This ring joins a robot's forearm to the reducer that rolls it.

Datum: the reducer carrier's face and axis; angles seen from behind, anticlockwise from the right.

- Carrier: 218 mm rim to centre on; nine M12 screws from behind on a 176.4 mm circle, at −22°, −8° and 6°, repeated every 120°; 8 mm dowel at radius 62, 232°.
- Fixed case: 7.5 mm behind the datum, outside the rim.
- Forearm, in aluminium: end face 40 mm ahead, 220 mm spigot; twelve M10 threads on 182 mm at 22°, 42°, 62° and 82°, every 120°; 8 mm dowel hole at radius 91, 32°.
- Cable tube: 50 mm, flange on the front with four M5 on 64 mm.
- Gauge block: flat 138 mm above the axis, 15 mm ahead; two M5, 22 mm apart.
- Grease from the carrier's 66 mm bore must get out sideways.
- Loads: 4,900 N m twist in an emergency stop, 8 kN m bending in a crash.
- 400 a year.

Both joints are round and must share one axis, so the ring is turned from a sawn C45 disc on both sides and then drilled. Each side has a recess 4 mm deep that centres its neighbour.

The two screw circles nearly coincide, but their groups interleave. The M12 reach 24 mm into the 40 mm web. The M10 heads sink 11 mm into the carrier's side, so the forearm goes on first and the carrier then covers them.

In a crash each M10 sees 4 × 8,000 / (12 × 0.182) = 14.7 kN, below its 22 kN preload in aluminium. Friction passes 9 × 55 kN × 0.15 × 0.088 m = 6.5 kN m at the M12, but only 3.6 at the M10, where the dowel must help.

Grease enters a 3 mm well in the rear face and leaves by two drillings, the outer one at 32°, between two M10. The carrier's dowel gets a slot, since the rim already locates the ring. The rim is 280 mm across, which leaves metal for the milled gauge flat.

The model, in build123d:

```python
"""Forearm adapter. Its axis is x, which points to the rear, and z is up; the carrier's face lies at x = -331."""

import math
from typing import NamedTuple
from build123d import *

STOCK = 3  # cutters start 1 mm more than this above a face
LEAD = 0.8  # lead-in chamfer of seats, spigots and shaft ends
DOWEL_GRIP = 0.02
SLOT_PLAY, SLOT_ROOM = 0.03, 1  # of a dowel in its slot: across, and at each end
PITCH = {3: 0.5, 4: 0.7, 5: 0.8, 6: 1, 8: 1.25, 10: 1.5, 12: 1.75, 16: 2, 20: 2.5}
TAP_DRILL = {3: 2.5, 4: 3.3, 5: 4.2, 6: 5, 8: 6.8, 10: 8.5, 12: 10.2, 16: 14, 20: 17.5}
CLEARANCE = {3: 3.4, 4: 4.5, 5: 5.5, 6: 6.6, 8: 9, 10: 11, 12: 13.5, 16: 17.5}
COUNTERBORE = {5: 10, 6: 11, 8: 15, 10: 18, 12: 20, 16: 26}
DRILL_POINT = 118
PAD_CORNER = 9  # left by the cutter that faces pads
SMALL_PLUG = (10, 1, 8)  # thread, pitch, length


def top(z, x=0, y=0):
    return Plane((x, y, z), x_dir=(1, 0, 0), z_dir=(0, 0, 1))


def under(z, x=0, y=0):
    return Plane((x, y, z), x_dir=(1, 0, 0), z_dir=(0, 0, -1))


def rear(x, y=0, z=0):
    return Plane((x, y, z), x_dir=(0, 1, 0), z_dir=(1, 0, 0))


def front(x, y=0, z=0):
    return Plane((x, y, z), x_dir=(0, 1, 0), z_dir=(-1, 0, 0))


def spun(face, angle):
    return Plane(face.origin, x_dir=face.x_dir.rotate(Axis((0, 0, 0), face.z_dir), angle), z_dir=face.z_dir)


def moved(face, u=0, v=0, w=0):
    return Plane(face.from_local_coords((u, v, w)), x_dir=face.x_dir, z_dir=face.z_dir)


def polar(radius, angle, centre=(0, 0)):
    return centre[0] + radius * math.cos(math.radians(angle)), centre[1] + radius * math.sin(math.radians(angle))


def ring(circle, count, start=0):
    return tuple(polar(circle / 2, start + k * 360 / count) for k in range(count))


def clusters(circle, count, offsets):
    return tuple(polar(circle / 2, k * 360 / count + offset) for k in range(count) for offset in offsets)


def grid(us, vs):
    return tuple((u, v) for u in us for v in vs)


CENTRE = ((0, 0),)


def outline(*corners):
    """A flat face through corners (u, v) or (u, v, radius)."""
    with BuildSketch() as sketch:
        with BuildLine():
            Polyline([corner[:2] for corner in corners], close=True)
        make_face()
        for u, v, *radius in corners:
            if radius:
                fillet(sketch.vertices().sort_by_distance((u, v, 0))[0], radius[0])
    return sketch.sketch


def polar_outline(*corners):
    """A flat face through corners (radius, angle from -x) or (radius, angle, fillet). Sides that run round the origin are arcs."""
    places = [polar(radius, 180 - angle) for radius, angle, *_ in corners]
    with BuildSketch() as sketch:
        with BuildLine():
            for k, (radius, angle, *_) in enumerate(corners):
                last_radius, sweep = corners[k - 1][0], (angle - corners[k - 1][1] + 180) % 360 - 180
                if abs(radius - last_radius) < abs(sweep):
                    ThreePointArc(places[k - 1], polar((radius + last_radius) / 2, 180 - angle + sweep / 2), places[k])
                else:
                    Line(places[k - 1], places[k])
        make_face()
        for place, (_, _, *radius) in zip(places, corners):
            if radius:
                fillet(sketch.vertices().sort_by_distance((*place, 0))[0], radius[0])
    return sketch.sketch


def turned(face, corners, mode=Mode.ADD):
    """Revolves an outline of (radius, height) about the normal of a face."""
    revolve(Plane(face.origin, x_dir=face.x_dir, z_dir=-face.y_dir) * outline(*corners), Axis(face.origin, face.z_dir), mode=mode)


def block(face, length, width, height, radius, mode=Mode.ADD, taper=0):
    with BuildSketch(face) as plan:
        RectangleRounded(length, width, radius)
    extrude(plan.sketch, height, taper=taper, mode=mode)


class Holes(NamedTuple):
    """Like holes in one face, whose normal points out of the metal."""
    face: Plane
    points: tuple
    drill: float
    depth: float
    through: bool = False
    thread: float = 0
    pitch: float = 0
    thread_length: float = 0
    sink: tuple = (0, 0)
    reamed: bool = False

    def profile(self):
        radius, above = self.drill / 2, STOCK + 1
        if self.through:
            radius = max(radius, self.thread / 2)
            end = [(radius, -self.depth), (0, -self.depth)]
        else:
            end = [(radius, -self.depth), (0, -self.depth - radius / math.tan(math.radians(DRILL_POINT / 2)))]
        wide, deep = (self.thread, self.thread_length) if self.thread and not self.through else self.sink
        mouth = [(wide / 2, above), (wide / 2, -deep), (radius, -deep)] if wide > self.drill else [(radius, above)]
        return [(0, above), *mouth, *end]


class Pad(NamedTuple):
    """A machined flat."""
    face: Plane
    length: float
    width: float
    above: float = STOCK + 1


class Channel(NamedTuple):
    """A milled way round the origin of a face, between two walls."""
    face: Plane
    inner: tuple
    outer: tuple
    depth: float


class Slot(NamedTuple):
    """Takes a dowel that only clocks: it fits across, and leaves room along the x of its face."""
    face: Plane
    wide: float
    depth: float


class Dowel(NamedTuple):
    """Clocks a bolted joint, so that its zero survives a repair. Half of it lies in each piece"""
    size: int
    length: int
    radius: float
    angle: float = 0
    puller: int = 0  # thread in its end, by which it is drawn

    def hole(self, face, wall=0, hand=1):
        """Blind, or through a wall. On the facing piece the angle has the other hand."""
        return Holes(face, (polar(self.radius, hand * self.angle),), self.size, wall or self.length / 2 + 3, bool(wall), reamed=True)

    def seat(self, face):
        """The hole that keeps it."""
        return self.hole(face)._replace(drill=self.size - DOWEL_GRIP, depth=self.length / 2)

    def slot(self, face, wall=0, hand=1, locator=(0, 0)):
        """In place of the hole. It points at the spigot or dowel that locates the piece, and so takes up the scatter of their distance."""
        hole = self.hole(face, wall, hand)
        u, v = hole.points[0]
        return Slot(spun(moved(face, u, v), math.degrees(math.atan2(v - locator[1], u - locator[0]))), self.size + SLOT_PLAY, hole.depth)


def tapped(face, points, size, length, through=False, pitch=None):
    drill, pitch = (size - pitch, pitch) if pitch else (TAP_DRILL[size], PITCH[size])
    return Holes(face, points, drill, length if through else length + 3 * pitch, through, size, pitch, length)


def clear(face, points, size, wall, sink=0):
    return Holes(face, points, CLEARANCE[size], wall, True, sink=(COUNTERBORE[size], sink) if sink else (0, 0))


def drilled_port(face, size, pitch, length, depth):
    """The tapping drill runs on, as the grease's way to a room that lies deep in the piece."""
    return Holes(face, CENTRE, size - pitch, depth, False, size, pitch, length + 3)


def radial(face, radius, angle):
    """On a round whose axis is the normal of a face."""
    outward = spun(face, angle).x_dir
    return Plane(face.origin + outward * radius, x_dir=face.z_dir, z_dir=outward)


def machine(features):
    """Cuts a piece's seats, pads and holes from the part in hand."""
    cutters = []
    for feature in features.values():
        with BuildPart() as cutter:
            if isinstance(feature, Pad):
                block(Plane.XY, feature.length, feature.width, feature.above, PAD_CORNER)
            elif isinstance(feature, Slot):
                with BuildSketch(top(-feature.depth)):
                    SlotCenterToCenter(2 * SLOT_ROOM, feature.wide)
                extrude(amount=feature.depth + STOCK + 1)
            elif isinstance(feature, Channel):
                extrude(polar_outline(*feature.outer) - polar_outline(*feature.inner), feature.depth, dir=(0, 0, -1))
            else:
                turned(Plane.XY, feature.profile())
        cutters += [moved(feature.face, u, v).location * cutter.solid() for u, v in getattr(feature, "points", CENTRE)]
    add(cutters, mode=Mode.SUBTRACT)


class Reducer(NamedTuple):
    """Heights count from the carrier's face."""
    case: float
    length: float
    flange: float
    flange_from: float
    flange_to: float
    case_points: tuple
    case_screw: int
    case_sink: float
    head: float
    head_high: float
    carrier_points: tuple
    carrier_screw: int
    bore: float
    crank_circle: float
    sun: float
    ratio: float
    peak: float  # N m that it takes when starting and stopping
    moment: float  # N m of tilt that its bearings take at work; in an emergency stop, twice that
    kilograms: float
    dowel: Dowel
    socket: float = 0  # depth of a pilot in the carrier's face
    pillar_angles: tuple = (43, 77)

    def level(self, share):
        return self.head_high + share * (self.length - self.head_high)

    @property
    def journal(self):
        return round(0.85 * self.case)

    @property
    def pillars(self):
        return clusters(1.26 * self.crank_circle, 3, self.pillar_angles)


J3_GEAR = Reducer(256, 125, 300, 87, 113, ring(278, 24), 10, 0, 218, 6, clusters(184, 4, (-30.5, -13, 13, 30.5)), 16, 56, 124, 48, 185, 9310, 7050, 40, Dowel(12, 40, 78, 45))
J4_GEAR = Reducer(J3_GEAR.case, J3_GEAR.length, J3_GEAR.flange, 21, 53, ring(278, 12, 15), 10, 11, J3_GEAR.head, 6, (), 12, 66, 140, 72, 43, 2450, J3_GEAR.moment, 38, Dowel(8, 20, 62, 180), pillar_angles=(46, 60, 74))


class Gear(NamedTuple):
    module: float
    teeth: int
    start: float
    end: float

    @property
    def radius(self):
        return self.module * self.teeth / 2


J4_WHEEL = Gear(2, 74, 0, 18)


class CentreGear(NamedTuple):
    """A wheel on a hollow reducer's input sleeve, with the cable tube through it."""
    gear: Gear
    tube: float
    tube_bore: float
    sleeve_flange: tuple  # diameter, thickness
    points: tuple
    screw: int
    sink: float
    bearing: tuple  # bore, outside, width
    bearing_at: float
    seal: tuple

    @property
    def bore(self):
        return self.tube + TUBE_GAP

    @property
    def pilot(self):
        return self.bore + 10

    @property
    def cuts(self):
        return {"screw holes": clear(top(self.gear.end), self.points, self.screw, self.gear.end + 1, sink=self.sink)}


J4_CENTRE = CentreGear(J4_WHEEL, 50, 40, (110, 8), ring(94, 6), 6, 9, (60, 78, 10), 22, (50, 72, 8))
TUBE_GAP = 4  # on the diameter, round a cable tube


class CableTube(NamedTuple):
    centre: CentreGear
    flange: float
    thick: float
    length: float
    points: tuple
    screw: int

    @property
    def o_ring(self):
        return self.centre.tube - 2 * TUBE_CORD, TUBE_CORD

    @property
    def groove(self):
        """Its diameter, and where it starts and ends."""
        middle = self.thick + TUBE_RING_AT
        return self.centre.tube - 2 * TUBE_GROOVE[1], middle - TUBE_GROOVE[0] / 2, middle + TUBE_GROOVE[0] / 2

    @property
    def cuts(self):
        return {"screw holes": clear(under(0), self.points, self.screw, self.thick + 1)}


TUBE_CORD, TUBE_GROOVE, TUBE_RING_AT = 2, (2.65, 1.55), 12  # an O-ring keeps the grease from the flange, squeezed by 22 %
J4_TUBE = CableTube(J4_CENTRE, 76, 6, 230, ring(64, 4, 45), 5)
J4_FACE = -331
J4_MOTOR_ANGLE = -8
J4_SPIN = J4_MOTOR_ANGLE + 60  # turns the carrier, with its bolts and dowel, about the axis
TUBE_ROOT = -371
ROOT_PILOT = 220
PILOT_DEEP = 4
ROOT_SCREWS = clusters(182, 3, [J4_MOTOR_ANGLE + angle for angle in (30, 50, 70, 90)])  # between the carrier's bolts
ROOT_DOWEL = Dowel(8, 20, 91, -J4_MOTOR_ANGLE - 40)
ADAPTER_RIM = ((131, -327), (135, -329), (135, -335), (139, -335), (140, -336), (140, -356), (139, -357), (135, -357), (135, -366), (133, -368), (118, -368), (118, -374), (117, -375))
MARK_FACE = top(138, -346)
MARK_SCREWS = grid((0,), (-11, 11))
ADAPTER_WELL, J4_WAY_RADIUS, J4_PORT_ANGLE = (110, 3), 50, J4_MOTOR_ANGLE + 40
J4_PORT_RADIUS = ADAPTER_RIM[4][0] - 0.5
J4_PORT = radial(rear(MARK_FACE.origin.X), J4_PORT_RADIUS, J4_PORT_ANGLE)  # on the right
ADAPTER_CUTS = {
    "mark flat": Pad(MARK_FACE, 44, 70),
    "carrier threads": tapped(spun(rear(J4_FACE), J4_SPIN), J4_GEAR.pillars, J4_GEAR.carrier_screw, 27),
    "tube threads": tapped(front(TUBE_ROOT), J4_TUBE.points, J4_TUBE.screw, 16),
    "forearm holes": clear(rear(J4_FACE), ROOT_SCREWS, 10, 41, sink=11),
    "carrier dowel": J4_GEAR.dowel.slot(spun(rear(J4_FACE), J4_SPIN), hand=-1),
    "forearm dowel": ROOT_DOWEL.seat(front(TUBE_ROOT)),
    "mark threads": tapped(MARK_FACE, MARK_SCREWS, 5, 13),
    "J4 grease way": drilled_port(J4_PORT, *SMALL_PLUG, J4_PORT_RADIUS - J4_WAY_RADIUS),
    "J4 grease inlet": Holes(rear(J4_FACE), (polar(J4_WAY_RADIUS, J4_PORT_ANGLE),), 8, J4_FACE - J4_PORT.origin.X - 1),
}
ADAPTER_SECTION = ((J4_CENTRE.tube / 2, J4_FACE - ADAPTER_WELL[1]), (ADAPTER_WELL[0] / 2, J4_FACE - ADAPTER_WELL[1]), (ADAPTER_WELL[0] / 2, J4_FACE),
                   (J4_GEAR.head / 2, J4_FACE), (J4_GEAR.head / 2, J4_FACE + PILOT_DEEP - LEAD), (J4_GEAR.head / 2 + LEAD, J4_FACE + PILOT_DEEP), *ADAPTER_RIM,
                   (ROOT_PILOT / 2 + LEAD, TUBE_ROOT - PILOT_DEEP), (ROOT_PILOT / 2, TUBE_ROOT - PILOT_DEEP + LEAD), (ROOT_PILOT / 2, TUBE_ROOT),
                   (J4_CENTRE.tube / 2 + LEAD, TUBE_ROOT), (J4_CENTRE.tube / 2, TUBE_ROOT + LEAD))
face = rear(0)
section = ADAPTER_SECTION
cuts = ADAPTER_CUTS

with BuildPart() as part:
    turned(face, section)
    if cuts:
        machine(cuts)

result = part.part
```
